The power switch of a toy mouse sits inside its belly, and a finger has to work it from below. This part links the two. Heights are from the inner face of the belly's floor, up positive.

- The floor is 1.3 mm thick, with a slot 6.0 mm long and 2.3 mm wide.
- Above it runs a track 12.9 mm long and 3.4 mm wide, closed at +4.2 mm by the switch.
- The switch's lever is 3 x 3 mm. It hangs down to +1.2 mm and slides 2.2 mm along the slot, with stops of its own.
- Nothing may hang lower than -6 mm; the ground is at -8.3 mm.
- About 2 N of finger force; it must be found at a glance on a dark belly.
- It has to stay in place without a fastening. 200,000 a year.

Red ABS makes the knob easy to see, and one small moulding, parted at its plate, does the whole job.

The plate, 8.4 x 3.2 x 1 mm, slides on the floor and is too long for the slot, so the knob can't fall out. Two prongs stand on it, 3.1 mm apart, and take the 3 mm lever between them. They end 0.15 mm below the switch, which therefore keeps the knob down: it is dropped in before the switch and needs no fastening.

Below the plate hangs a nub, 3.2 x 2 mm at its root. It reaches to -5.1 mm, 3.8 mm out of the belly, enough for a fingertip. Over the 2.2 mm stroke it leaves 0.3 mm free at each end of the slot, so the switch's own stops end the movement.

CAD program (build123d, mm):

```python
"""Switch knob. The red nub under the belly; its fork takes the switch's lever."""

import math
from build123d import *

DRAFT = 0.6
BELLY_Z = 7
TUB_WALL = 1.3
FLOOR_Z = BELLY_Z + TUB_WALL
NUB = (3.2, 2)
NUB_Z = 3.2
SWITCH_Z = 12.5
LEVER = 3
KNOB_PLATE = (8.4, 3.2, 1)
PRONG = 1.6
SIDES = (1, -1)


def slope(degrees):
    return math.tan(math.radians(degrees))


def block(xs, ys, root, tip, draft=DRAFT):
    """A drafted block that has these sizes at its tip and widens toward its root."""
    more, way = abs(tip - root) * slope(draft), math.copysign(1, tip - root)
    length, width = abs(xs[1] - xs[0]), abs(ys[1] - ys[0])
    corner = Plane((min(xs) - more, sum(ys) / 2 + way * (width / 2 + more), root), x_dir=(1, 0, 0), z_dir=(0, -way, 0))
    return Solid.make_wedge(length + 2 * more, abs(tip - root), width + 2 * more, more, more, length + more, width + more, corner)


def about(middle, size):
    return middle - size / 2, middle + size / 2


length, width, thick = KNOB_PLATE
gap = LEVER / 2 + 0.05
with BuildPart() as knob:
    add(block(about(0, length), about(0, width), 0, thick, 0))
    add(block(about(0, NUB[0] - 0.1), about(0, NUB[1] - 0.1), 0, NUB_Z - FLOOR_Z))
    add([block((side * gap, side * (gap + PRONG)), about(0, width), thick, SWITCH_Z - FLOOR_Z - 0.15, 0) for side in SIDES])

result = knob.part
```
